Each end of a magnet rotor needs a part that keeps the magnets from creeping out lengthwise and gives the balancing machine metal to remove, which makes 6,000 a year for 3,000 motors. On the shaft axis, the seat is 50.07 mm in diameter, the steel core 85 mm, and the magnets lie on it out to 94 mm; the stator's bore is 96.6 mm, and at the front the nearest fixed part stands 6 mm from the core's end. The rotor turns at up to 3,000 rpm, and the magnets' field must not find a short way round through this part.

Ordinary steel against the magnets' ends would short-circuit part of their field, so the ring is of 304 stainless, which is practically non-magnetic. It is laser-cut from 4 mm sheet, then bored to 50 mm for a press fit of 0.07 mm. A 0.5 mm chamfer leads it onto the shaft.

The 92 mm outside diameter covers 3.5 of the magnets' 4.5 mm thickness and still clears the stator's bore by 2.3 mm all round. At 4 mm thick it stays 2 mm from the fixed part in front.

That is enough metal for balancing: a 5 mm hole, 3 mm deep, takes away 0.47 g, which at 40 mm radius corrects 19 g·mm.

The part in OpenSCAD (millimetres):

```openscad
// Balance plate.

$fn = 96;

EDGE = 0.5; // lead-in chamfers
CORE_SEAT_D = 50;
BALANCE_D = 92;
BALANCE_T = 4;

BALANCE_BORE = [
    [CORE_SEAT_D / 2 + EDGE, BALANCE_T],
    [CORE_SEAT_D / 2, BALANCE_T - EDGE],
    [CORE_SEAT_D / 2, 0]
];

module plate() {
    rotate_extrude()
        polygon(concat(BALANCE_BORE, [
            [BALANCE_D / 2, 0],
            [BALANCE_D / 2, BALANCE_T]
        ]));
}

plate();
```
